- Raised cheek on each side of a drone's sensor head; it gives the head its shape and hides two holes.
- Datum: the hood's flat side, at the head's pan axis; x along the head, z up from the head's underside; mm.
- Hood: two holes, 2.0 across, at (±4, 16), through a wall of about 1.1.
- Rail of the part below: it stands 2.5 out from the hood and has a notch 15.2 wide, open at the top, with its floor at z 11.6.
- The same piece must fit left and right.
- It turns with the head, so it should be light. Fingers will press on it.
- 120,000 a year, two per aircraft.

One shape for both sides means that it has to be symmetrical along the head, so I mirror everything about its middle.

The plate is 15 mm long and runs from z 11.7 to 19.8. That leaves 0.1 mm to the notch at each end and below. It stands 3.45 mm off the hood, about 1 mm more than the rail, and reads as a separate piece. A cap of 8.4 x 5.2 mm rises another 0.8.

A solid block would sink and add weight, so it is a shell of 1.1 mm, open toward the hood. Under the cap, though, the wall is 1.1 + 0.8 = 1.9 mm as drawn, and its face can sink there. Before the mould is cut, the back of the cap needs a recess of 5 x 3 mm, 0.8 deep, between the pegs. ABS, moulded and parted at the rim, needs no slide, and the sides lean by 4 degrees.

Two pegs, 1.8 mm across, start inside the shell and stand 1.2 mm past the rim. They drop into the hood's holes, place the plate and hold it with a drop of glue. A finger's push goes through the rim into the hood, not through the pegs.

The part in build123d (millimetres):

```python
"""Side plate. x runs along the head from the pan axis, and y is the brief's z, up from the head's underside.
Here z points out from the hood; z = 0 is the plate's rim, which lies on the hood's side."""

import math
from build123d import *

WALL = 1.1
FINE_DRAFT = 0.5
GAP = 0.1  # on each side of covers, inserts and pegs
HOOD_X = 10.7
PLATE_X, PLATE_Y, PLATE_Z, PLATE_CAP, PLATE_PEG, PLATE_PEG_D = 14.1, 7.5, (11.7, 19.8), (4.2, 2.6, 0.8), (4, 16), 2
SUB = Mode.SUBTRACT


def slope(angle):
    return math.tan(math.radians(angle))


def rect(x0, x1, y0, y1, r=0):
    return [(x0, y0, r), (x1, y0, r), (x1, y1, r), (x0, y1, r)]


def about_y(half):
    return [*half, *((-x, *rest) for x, *rest in reversed(half) if x)]


def pair(at):
    return [at, (-at[0], *at[1:])]


def sketch(corners, z=0, inset=0, plane=Plane.XY):
    """The face of an outline at height z, with its sides moved in by inset."""
    points = [Vector(*c[:2]) for c in corners]
    sense = math.copysign(1, sum(a.cross(b).Z for a, b in zip(points, points[1:] + points[:1])))
    bends = []
    for k, (point, corner) in enumerate(zip(points, corners)):
        come, go = (point - points[k - 1]).normalized(), (points[(k + 1) % len(points)] - point).normalized()
        turn = math.atan2(come.cross(go).Z, come.dot(go))
        inward = Vector(0, 0, sense).cross(come + go).normalized()
        point += inward * (inset / math.cos(turn / 2))
        convex = math.copysign(1, turn * sense)
        r = max(corner[2] - convex * inset, 0.15) if corner[2:] and corner[2] else 0
        reach, rise = r * math.tan(abs(turn) / 2), r / math.cos(turn / 2) - r
        bends.append((point - come * reach, point + inward * convex * rise, point + go * reach))
    edges = []
    for (start, middle, end), following in zip(bends, bends[1:] + bends[:1]):
        if start != end:
            edges.append(Edge.make_three_point_arc(start, middle, end))
        edges.append(Edge.make_line(end, following[0]))
    return Face(Wire(edges)).moved(plane.offset(z).location)


def pad(corners, z0, z1, draft=0, inset=0, at=None, plane=Plane.XY, mode=Mode.ADD, both=False):
    """Extrudes an outline from z0 to z1, narrowing that way by the draft. It is true to size at z0, or at `at`; both adds its mirror image."""
    way = math.copysign(slope(draft), draft * (z1 - z0))
    start, end = (sketch(corners, z, inset + (z - (z0 if at is None else at)) * way, plane) for z in (z0, z1))
    solid = loft([start, end], ruled=True, mode=Mode.PRIVATE) if draft else extrude(start, z1 - z0, dir=plane.z_dir, mode=Mode.PRIVATE)
    add([solid, solid.mirror(Plane.YZ)] if both else solid, mode=mode)


def turned(profile, places=((0, 0),), plane=Plane.XY, mode=Mode.ADD):
    """Revolves a profile of (radius, z) about the plane's normal, at each of the places."""
    solid = revolve(sketch(profile, plane=Plane.XZ), Axis.Z, mode=Mode.PRIVATE)
    add([solid.moved(plane.location * Location(place)) for place in places], mode=mode)


def post(places, d, z0, z1, draft=FINE_DRAFT, lead=0, plane=Plane.XY, mode=Mode.ADD):
    """Round bosses, d across at z0 and narrowing toward z1, with a chamfer at the tip."""
    r = d / 2 - abs(z1 - z0) * slope(draft)
    tip = [(r, z1 - math.copysign(lead, z1 - z0)), (r - lead, z1)] if lead else [(r, z1)]
    turned([(0, z0), (d / 2, z0), *tip, (0, z1)], places, plane, mode)


depth, (w, h, rise) = PLATE_X - HOOD_X + 0.05, PLATE_CAP
outline = about_y([(PLATE_Y, PLATE_Z[0], 0.6), (PLATE_Y, PLATE_Z[1], 2.5)])
middle = sum(PLATE_Z) / 2
with BuildPart() as plate:
    pad(outline, 0, depth, 4)
    pad(rect(-w, w, middle - h, middle + h, 1), depth, depth + rise, 8)
    pad(outline, 0, depth - WALL, 4, WALL, mode=SUB)
    post(pair(PLATE_PEG), PLATE_PEG_D - 2 * GAP, depth - WALL / 2, -1.2, 0, 0.25)

result = plate.part
```
